This wheel drives the innermost of three nested shafts in a robot's forearm. Take the front face of the shaft's rear bearing as datum; the wheel locates against that bearing's inner ring, and the outer ring begins at 26.5 mm diameter.

- The shaft is 15 mm, ground for a press fit up to 22 mm and a sliding fit beyond, with a round-ended key 5 mm wide and 25 mm long standing 2 mm proud.
- The motor's pinion has 40 teeth of module 1.5 on 90 mm centres, at 3 to 19 mm.
- A 25 × 37 × 7 mm bearing must ride on the wheel at 28 to 35 mm; it carries the next shaft's wheel, whose hub starts at 28 mm.
- Two other pinions' hubs, 36 mm in diameter, pass 90 mm from the shaft's axis.

The shaft must turn at half the motor's speed. It carries 29 N m at peak and reaches 2,470 rpm, in grease. The pinion is cut with almost no backlash. 800 a year.

Half speed means 80 teeth, and (40 + 80) × 1.5 / 2 gives the 90 mm centres. The tip radius of 61.5 mm clears the neighbouring hubs, which come in to 72 mm.

The wheel and the next shaft's bearing seat are one piece, so the nested shafts stay in line without another sleeve. It is 16MnCr5: turned, broached, hobbed and carburised, with the bore and the seat ground last.

The teeth are 14 mm wide, from 4 to 18 mm, inside the pinion's width. They are hobbed 0.15 mm thin, since both gears grow in hardening and the pinion gives little play.

Behind the teeth a 24 mm hub meets only the inner ring. In front, a 28 mm collar leads to the 25 mm seat. The bore runs the full 35 mm, but the shaft is a press fit in the first 22 mm only, so that it does not swell the bearing seat. The key bears 29 / 0.0075 / (20 × 2) = 97 MPa at peak.

CAD program (CadQuery, mm):

```python
"""Twist wheel, along z with its front toward +z. The brief's datum, the rear bearing's front face, is at z = 84 (WALL_X)."""

import math
import cadquery as cq

LEAD_IN = 0.5
JOURNAL = 0.011  # ball bearings are bought with C3 clearance and are tight on one ring only: a k5 journal


def polar(r, angle):
    return r * math.cos(math.radians(angle)), r * math.sin(math.radians(angle))


class Gear:
    def __init__(self, module, teeth, width):
        self.module = module
        self.teeth = teeth
        self.width = width

    @property
    def pitch_d(self):
        return self.module * self.teeth

    @property
    def tip_d(self):
        return self.module * (self.teeth + 2)


W_WHEEL = Gear(1.5, 80, 14)
WHEEL_BACKLASH = 0.15
SMALL_KEY = (5, 5, 25, 3)  # DIN 6885: width, height, length, depth in the shaft
WALL_X = 84
WHEEL_X = 88
FRONT_X = 119
BORE_D = 15


def flank(gear, backlash):
    """Three points on the involute side of a tooth gap that lies on the x axis, from its root outward."""
    pitch = gear.pitch_d / 2
    base, root = pitch * math.cos(math.radians(20)), pitch - 1.25 * gear.module
    involute = lambda r: math.tan(math.acos(base / r)) - math.acos(base / r)
    half = lambda r: math.degrees((math.pi * gear.module / 2 + backlash) / (2 * pitch) + involute(r) - involute(pitch))
    return [polar(r, half(r)) for r in (root, pitch, pitch + 1.15 * gear.module)]


def tooth_gap(gear, z, backlash):
    root, middle, tip = flank(gear, backlash)
    return (
        cq.Workplane("XY", origin=(0, 0, z))
        .moveTo(root[0], -root[1])
        .threePointArc((middle[0], -middle[1]), (tip[0], -tip[1]))
        .lineTo(*tip)
        .threePointArc(middle, root)
        .close()
        .extrude(gear.width)
    )


def keyway_top(d, key):
    return d / 2 + key[1] - key[3] + 0.2


bore_r, tip_r, journal_r = BORE_D / 2, W_WHEEL.tip_d / 2, (25 + JOURNAL) / 2
rim_front = WHEEL_X + W_WHEEL.width

wheel = (
    cq.Workplane("XZ")
    .polyline([
        (bore_r, WALL_X + LEAD_IN),
        (bore_r + LEAD_IN, WALL_X),
        (12, WALL_X),
        (12, WHEEL_X),
        (tip_r - LEAD_IN, WHEEL_X),
        (tip_r, WHEEL_X + LEAD_IN),
        (tip_r, rim_front - LEAD_IN),
        (tip_r - LEAD_IN, rim_front),
        (14, rim_front),
        (14, 112),
        (journal_r, 112),
        (journal_r, FRONT_X - LEAD_IN),
        (journal_r - LEAD_IN, FRONT_X),
        (bore_r + LEAD_IN, FRONT_X),
        (bore_r, FRONT_X - LEAD_IN),
    ])
    .close()
    .revolve(360, (0, 0, 0), (0, 1, 0))
)

keyway = cq.Workplane("XY", origin=(0, 0, WALL_X)).box(
    keyway_top(BORE_D, SMALL_KEY), SMALL_KEY[0], FRONT_X - WALL_X, centered=(False, True, False)
)

gap = tooth_gap(W_WHEEL, WHEEL_X, WHEEL_BACKLASH).val()
gaps = (
    cq.Workplane("XY")
    .polarArray(0, 180 / W_WHEEL.teeth, 360, W_WHEEL.teeth)
    .eachpoint(lambda loc: gap.moved(loc))
)

result = wheel.cut(keyway).cut(gaps)
```
